Hot gas leaves a lantern's glass globe through this sliding part, which a spring keeps pressed on the glass and which the user pulls up to free it. Heights run from the top edge of the glass's 30° shoulder, where a neck 66 mm across stands up 3 mm: a spring of 49.4 mm bore and 53 mm outside presses down at 16 mm with 11 to 17 N, guides of 47.6 mm bore stand between 64 and 76 mm, and a crown of 0.35 mm sheet with a 40.2 mm hole has to be held at 80 mm. The part must rise more than 20 mm and then stop against a collar whose 64.9 mm bore begins 43 mm up; it works outdoors, and 100,000 are made a year.

The shape is a 47 mm tube on a 69 mm bell, drawn in one piece so that no joint between the two sits in the hot gas. The blank is about 148 mm across, 3.1 times the tube, so it takes four draws and an anneal. Annealing would burn off a galvanised coat; the sheet is therefore bare DC01, 0.35 mm, zinc plated afterwards.

The tube has 0.3 mm all round in its guides. The bell's shoulder at 16 mm is the spring's seat, and being wider than the collar's bore it also ends the travel, after about 27 mm.

The bell clears the glass neck by just over 1 mm. Its lip flares at 30° to a flat edge 74.4 mm across, so it lies on the glass's shoulder and centres itself there.

At the top the tube steps in to a 40 mm neck. The crown sits on that step, and the neck is rolled out over it to hold it.

CAD program (FreeCAD, mm):

```python
"""Chimney."""

import FreeCAD as App
import Part
from FreeCAD import Vector
from math import atan2, copysign, cos, degrees, radians, remainder, sin, tan, tau


def polar(radius, angle):
    return radius * cos(radians(angle)), radius * sin(radians(angle))


def rise(run, angle):
    return run * tan(radians(angle))


def shifted(rows, by):
    """The profile that runs parallel to the rows, so far to their right."""
    ways = [atan2(b[1] - a[1], b[0] - a[0]) for a, b in zip(rows, rows[1:])]
    out = []
    for (x, y, r), before, after in zip(rows, ways[:1] + ways, ways + ways[-1:]):
        half = remainder(after - before, tau) / 2
        dx, dy = polar(by / cos(half), degrees(before + half) - 90)
        out.append((x + dx, y + dy, r and r + by * copysign(1, half)))
    return out


T = 0.35
GLOBE_SLOPE = 30
GLOBE_NECK_R = 33
CHIMNEY_H = 80
CHIMNEY_R = 23.5
BELL_R = 34.5
LIP_R = 37.2
FLUE_R = 20
BELL_H = 16
LIP = [(r, T / cos(radians(GLOBE_SLOPE)) - rise(r - GLOBE_NECK_R, GLOBE_SLOPE), 0.8) for r in (BELL_R, 36.6)]
CHIMNEY = [(FLUE_R + 2, CHIMNEY_H + T, 0), (FLUE_R, CHIMNEY_H + T, 0.15), (FLUE_R, CHIMNEY_H, 0.15), (CHIMNEY_R, CHIMNEY_H, 1.2),
           (CHIMNEY_R, BELL_H, 1), (BELL_R, BELL_H, 5), *LIP, (LIP_R, LIP[-1][1], 0)]


def bent(rows):
    """The closed outline of straights and arcs through the rows."""
    corners = [Vector(x, 0, y) for x, y, r in rows]
    edges = []
    last = corners[0]
    for before, corner, after, (x, y, r) in zip(corners, corners[1:], corners[2:] + corners[:1], rows[1:]):
        if not r:
            edges.append(Part.LineSegment(last, corner).toShape())
            last = corner
            continue
        back = (before - corner).normalize()
        ahead = (after - corner).normalize()
        half = back.getAngle(ahead) / 2
        run = r / tan(half)
        start, end = corner + back * run, corner + ahead * run
        middle = corner + (back + ahead).normalize() * (r / sin(half) - r)
        edges.append(Part.LineSegment(last, start).toShape())
        edges.append(Part.Arc(start, middle, end).toShape())
        last = end
    edges.append(Part.LineSegment(last, corners[0]).toShape())
    return Part.Wire(edges)


def between(rows, others):
    """The outline between two profiles."""
    return bent(rows + others[::-1])


result = Part.Face(between(CHIMNEY, shifted(CHIMNEY, T))).revolve(Vector(0, 0, 0), Vector(0, 0, 1), 360)
Part.show(result)
```
